Four wires cross a robot's wrist joint along its axis, through the middle of a motor shaft that spins at up to 3,950 rpm. This part shields them, and carries the output's angle to a sensor at the rear. Positions are from the output's front face.

- Front: held in a flange with a 9 mm bore, 8 long. A rubber bush, 1.6 deep, goes over the end in front of it.
- Lip seal for a 10 mm shaft, at 30.3 to 33.3; it spins with the motor.
- Motor shaft: bore 11, from 36.5 to 94.5.
- Ball bearing 10 × 15 × 3, at 95.5 to 98.5.
- Code ring with a 9 mm bore and a set screw, 4.5 wide, from 99.
- A circuit board begins at 104.
- The wire bundle is 4 mm thick and twists a full turn each way.
- 3,000 a year.

The motor shaft's 11 mm bore and the 10 mm seal settle the outside: 9.99 mm, which leaves 0.5 all round in the spinning shaft. The bore is 7, so the 4 mm bundle can twist without jamming, and the wall is still 1.5 between the stepped ends.

Both ends step down. The front is 8.96 across for 9.6 mm: 8 in its flange, with 0.04 for adhesive, and 1.6 standing out for the bush. The shoulder behind sets its depth. The rear is 8.99 for the last 4.5 mm and takes the code ring against a second shoulder. The whole is 105.1 long and ends 0.5 short of the board.

The seal's lip rubs at π × 0.010 × 3,950 / 60 = 2.1 m/s, too much for bare aluminium. Stainless 304 doesn't rust under the lip, though its wear is to be tested. The part is turned from drawn tube, then ground where seal and bearing run.

The part in CadQuery (millimetres):

```python
"""Wrist output tube, along z with its rear end up. The output's front face, from which the brief measures, is at z = -56."""

import cadquery as cq

SLIP = 0.04
BOARD = 1.6
housing_front = -41.5
recess = 4.5
deck = 29
face = housing_front - 10 - recess  # face of the output flange, beyond a seam of 10
OUTPUT_RING_Z = 14
TUBE_END = 18.5
TUBE_R, TUBE_BORE, TUBE_STUB = 5, 3.5, 4.5
DISC_HUB = 8
BUSH_SOCKET = BOARD
CHAMFER = 0.3

r, stub, front, rear = TUBE_R - 0.005, TUBE_STUB - SLIP / 2, face - BUSH_SOCKET, deck + TUBE_END
seat = TUBE_STUB - 0.005  # for the code ring
shoulder = face + DISC_HUB
ring_z = deck + OUTPUT_RING_Z

result = (
    cq.Workplane("XZ")
    .polyline([
        (TUBE_BORE, front),
        (stub - CHAMFER, front),
        (stub, front + CHAMFER),
        (stub, shoulder),
        (r, shoulder),
        (r, ring_z - CHAMFER),
        (r - CHAMFER, ring_z),
        (seat, ring_z),
        (seat, rear - CHAMFER),
        (seat - CHAMFER, rear),
        (TUBE_BORE, rear),
    ])
    .close()
    .revolve(360, (0, 0, 0), (0, 1, 0))
)
```
